- Brings a flat three-wire lead out of a servo's end wall, keeps hosed water out and takes a 20 N tug.
- Wires: 1.45 mm each, side by side, 4.35 wide in all.
- Datum: outer face of the wall, x inward; height from the seam at the wall's lower edge; mm.
- Wall: 1.2 thick. Its notch is open at the seam, 5.6 wide there and 3.5 high, with sides leaning in by 3°. The wires run at height 1.75.
- Below the seam a cover closes the notch; an O-ring in the cover presses up against whatever fills it.
- Behind the wall: free to x 2.9 above the seam, 7.9 wide and 4.8 high; up to height 1.2 the cover's lip leaves only 7.2 of that width from x 2.4 inwards. Below the seam the cover's wall reaches in to x 2.05, and from 3.3 either side of the middle it turns inwards at 45°.
- Liquid sealant can be poured from inside before the cover goes on.
- 50,000 pieces a year.

It must seal against a wall, an O-ring and three wires at once, so it is moulded in soft TPE.

The neck is 0.3 mm wider and 0.15 mm higher than the notch and is squeezed as it goes in. Its underside is flat and level with the seam, so the O-ring runs across it as it does across the wall.

A flange 7.6 × 5.5 × 1.7 mm behind the wall laps the notch by about 1 mm and takes the tug. Its lower part is cut back to x 2.1, which clears the cover's straight wall but not its slanting corners: at its full width the flange would dig into them by up to 0.5 mm, and into the cover's lip above the seam by 0.16 mm. From x 2.1 inwards it is therefore only 6.2 mm wide, from its foot up to 1.5 mm above the seam. Beside the notch that still leaves the whole lap, 0.9 mm thick at its thinnest. Outside, a 6.9 mm wide collar traps the wall from the other side, and a nose carries on to 5.1 mm to support the lead where it bends.

The wire holes are 1.25 mm, so they grip by 0.2 mm. That alone doesn't hold the 20 N: in a soft TPE with a modulus of about 4 MPa it presses with some 0.3 MPa on 50 mm² of wire, which at a friction of 0.5 holds about 8 N. The wires are therefore also glued into the holes along their whole length, where 20 N asks only 0.4 MPa of the bond. TPE is hard to glue, so holes and wires are first wiped with a primer for cyanoacrylate; the bond then holds over 1 MPa. The glue is a flexible grade, because a hard one would crack in the nose, and goes on the wires just before they are drawn into place. Valleys remain between round wires, so a well 0.7 mm deep on the inner face takes the sealant.

The part in build123d (millimetres):

```python
"""Strain relief. X runs inwards from the outer face of the case wall, Z up from the wires' middle, which is 1.75 above the seam. The neck's flat underside lies in the seam, where the cover's O-ring seals on it."""

from build123d import *

WIDTH = 20
SHUT_OFF = 3  # the lean where the mould's halves shut on each other
WALL = 1.2
BASE_Z = 2.8  # seam of bottom cover and middle case
ROOM = WIDTH / 2 - WALL
LIP_PLAY = 0.05
LIP_T = 0.8
LIP_OUT = ROOM - LIP_PLAY
LIP_IN = LIP_OUT - LIP_T
WIRE_D = 1.45
RELIEF_L = 5.1
NOSE_W, NOSE_T = 6.3, 3.1
COLLAR_W, COLLAR_T, COLLAR_L = 6.9, 3.9, 1.3
NOTCH_W, NOTCH_H = 5.6, 3.5
FLANGE_LAP, FLANGE_L = 1, 1.7  # it laps the notch all round
FLANGE_W, FLANGE_H = NOTCH_W + 2 * FLANGE_LAP, NOTCH_H + 2 * FLANGE_LAP
TOE_X = WIDTH / 2 - LIP_IN + LIP_PLAY  # below the seam the flange stands behind the bottom cover's wall
FOOT_W, FOOT_H = 6.2, 1.5  # the flange's narrow part, up to FOOT_H above the seam, clears the cover's slanting corners and lip
NECK_SQUEEZE, LEAD_GRIP, LEAD_WEB = 0.3, 0.2, 1.1
WELL_W, WELL_T, WELL_DEPTH = 5.3, 2.2, 0.7  # for the sealant round the wires
RELIEF_R, RELIEF_EDGE_R = 0.6, 0.25
LEAD_Z = BASE_Z + NOTCH_H / 2


def notch(x, z, squeeze=0):
    """The strain relief's notch in the end wall; with squeeze, the neck that fills it."""
    with BuildSketch(Plane.YZ.offset(x)) as sketch:
        with Locations((0, z)):
            Trapezoid(NOTCH_W + squeeze, NOTCH_H + squeeze / 2, 90 - SHUT_OFF, align=(Align.CENTER, Align.MIN))
    return sketch.sketch


def lead_hole():
    """Grips the flat lead's three wires and the webs between them; the wires are also glued in."""
    with BuildSketch(Plane.YZ.offset(-RELIEF_L)) as sketch:
        with GridLocations(WIRE_D, 0, 3, 1):
            Circle((WIRE_D - LEAD_GRIP) / 2)
        Rectangle(2 * WIRE_D, LEAD_WEB)
    return sketch.sketch


def sealant_well():
    with BuildSketch(Plane.YZ.offset(WALL + FLANGE_L - WELL_DEPTH)) as sketch:
        SlotOverall(WELL_W, WELL_T)
    return sketch.sketch


seam = BASE_Z - LEAD_Z
with BuildPart() as relief:
    for start, end, width, thickness in ((-COLLAR_L, 0, COLLAR_W, COLLAR_T), (-RELIEF_L, -COLLAR_L, NOSE_W, NOSE_T)):
        with BuildSketch(Plane.YZ.offset(start)):
            RectangleRounded(width, thickness, RELIEF_R)
        extrude(amount=end - start)
        fillet(relief.faces().sort_by(Axis.X)[0].edges(), RELIEF_EDGE_R)
    extrude(notch(0, seam, NECK_SQUEEZE), amount=WALL)  # neck
    with BuildPart():  # flange
        with BuildSketch(Plane.YZ.offset(WALL)):
            RectangleRounded(FLANGE_W, FLANGE_H, RELIEF_R)
        extrude(amount=FLANGE_L)
        with Locations((TOE_X, 0, seam)):
            Box(TOE_X, 2 * FLANGE_W, FLANGE_H, align=(Align.MAX, Align.CENTER, Align.MAX), mode=Mode.SUBTRACT)
        with Locations(*((TOE_X, side * (FOOT_W + FLANGE_W) / 2, seam + FOOT_H) for side in (-1, 1))):  # narrows the foot
            Box(FLANGE_L, FLANGE_W, FLANGE_H, align=(Align.MIN, Align.CENTER, Align.MAX), mode=Mode.SUBTRACT)
    extrude(lead_hole(), amount=RELIEF_L + WALL + FLANGE_L, mode=Mode.SUBTRACT)
    extrude(sealant_well(), amount=WELL_DEPTH, mode=Mode.SUBTRACT)

result = relief.part
```
